A toothed T5 belt, 5 mm wide and 2.2 mm thick with 1.2 mm teeth, must be held to the flat face of a printer carriage, back to the face and teeth outward, against 30 N at rest and 66 N when the motor stalls. Taking the line of the two M4 screws as datum, these stand 9 mm above and below the belt's middle, and tooth gaps lie 3.5 mm to one side and 1.5 mm to the other, the side where a second clamp stands 18 mm away and spare belt comes out through a gap that must stay at least 7 mm wide. The face is 32 mm high and the machine works indoors; 100 pieces are needed a year.

Friction alone would depend on how hard someone turns the screws, so the clamp meshes with the belt. A width of 10 mm leaves 8 mm for the spare belt and has room for two ribs, at the two tooth gaps. At stall the belt's teeth then bear 66 / (2 × 2.65 × 5) = 2.5 MPa in shear.

The channel is 6 mm wide and 2.0 mm deep for a belt of 2.2 mm. Above and below it the clamp seats on the carriage face, so the screws squeeze the belt by 0.2 mm and no more, however tight they are.

I print it in ABS on its front face, channel up. Layers of 0.2 mm divide evenly into both the 9.4 mm thickness and the channel's depth, which is the size that matters. At 30 mm high it leaves 6 mm beyond each screw's centre, enough for a 12 mm washer.

The part in build123d (millimetres):

```python
"""Belt clamp. Its two T5 ribs mesh with the belt, and both ends seat on the carriage's face, so that no screw force squeezes the belt by more than 0.2."""

from build123d import *

M4_HOLE = 4.4
LEAD_IN = 0.4
BELT_PITCH = 5
BELT_BACK = 1
TOOTH_H = 1.2
TOOTH_TIP = 1.8
TOOTH_ROOT = 2.65
BELT_CLAMP_W, BELT_CLAMP_H, BELT_CLAMP_T, BELT_CLAMP_PITCH = 10, 30, 9.4, 18
BELT_CHANNEL_W, BELT_SQUEEZE = 6, 0.2
BOLT_Z = 9  # paired bolts lie this far above and below what they clamp
X, Y, Z = Vector(1, 0, 0), Vector(0, 1, 0), Vector(0, 0, 1)
SIDES = (-1, 1)
ON_BASE = (Align.CENTER, Align.CENTER, Align.MIN)


def frame(at, way, across=None):
    """A place whose z points along way, and whose x points along across if that is given."""
    return Plane(at, x_dir=across or (Z if abs(way.X) > 0.1 else X), z_dir=way).location


def pocket(at, way, depth, d):
    with Locations(frame(at, way)):
        Cylinder(d / 2, depth, align=ON_BASE, mode=Mode.SUBTRACT)


def lead_in(at, way, d):
    with Locations(frame(at, way)):
        Cone(d / 2 + LEAD_IN, d / 2 - LEAD_IN, 2 * LEAD_IN, align=ON_BASE, mode=Mode.SUBTRACT)


def hole(at, way, depth, d=M4_HOLE):
    """A through hole with a lead-in at both mouths."""
    pocket(at, way, depth, d)
    lead_in(at, way, d)
    lead_in(Vector(at) + way * depth, -way, d)


channel = BELT_BACK + TOOTH_H - BELT_SQUEEZE
foot, tip = (BELT_PITCH - TOOTH_TIP) / 2, (BELT_PITCH - TOOTH_ROOT) / 2
with BuildPart() as clamp:
    with BuildSketch(Plane.XZ):
        RectangleRounded(BELT_CLAMP_W, BELT_CLAMP_H, 1)
    extrude(amount=BELT_CLAMP_T)
    # Channel and ribs
    with BuildSketch():
        Rectangle(BELT_CLAMP_W, channel, align=(Align.CENTER, Align.MAX))
        with Locations((BELT_CLAMP_PITCH / 2 - 2 * BELT_PITCH, -channel)), GridLocations(BELT_PITCH, 0, 2, 1):
            Polygon((-foot, 0), (foot, 0), (tip, channel - BELT_BACK), (-tip, channel - BELT_BACK), align=None, mode=Mode.SUBTRACT)
    extrude(amount=BELT_CHANNEL_W / 2, both=True, mode=Mode.SUBTRACT)
    for level in SIDES:
        hole((0, 0, level * BOLT_Z), -Y, BELT_CLAMP_T)

result = clamp.part
```
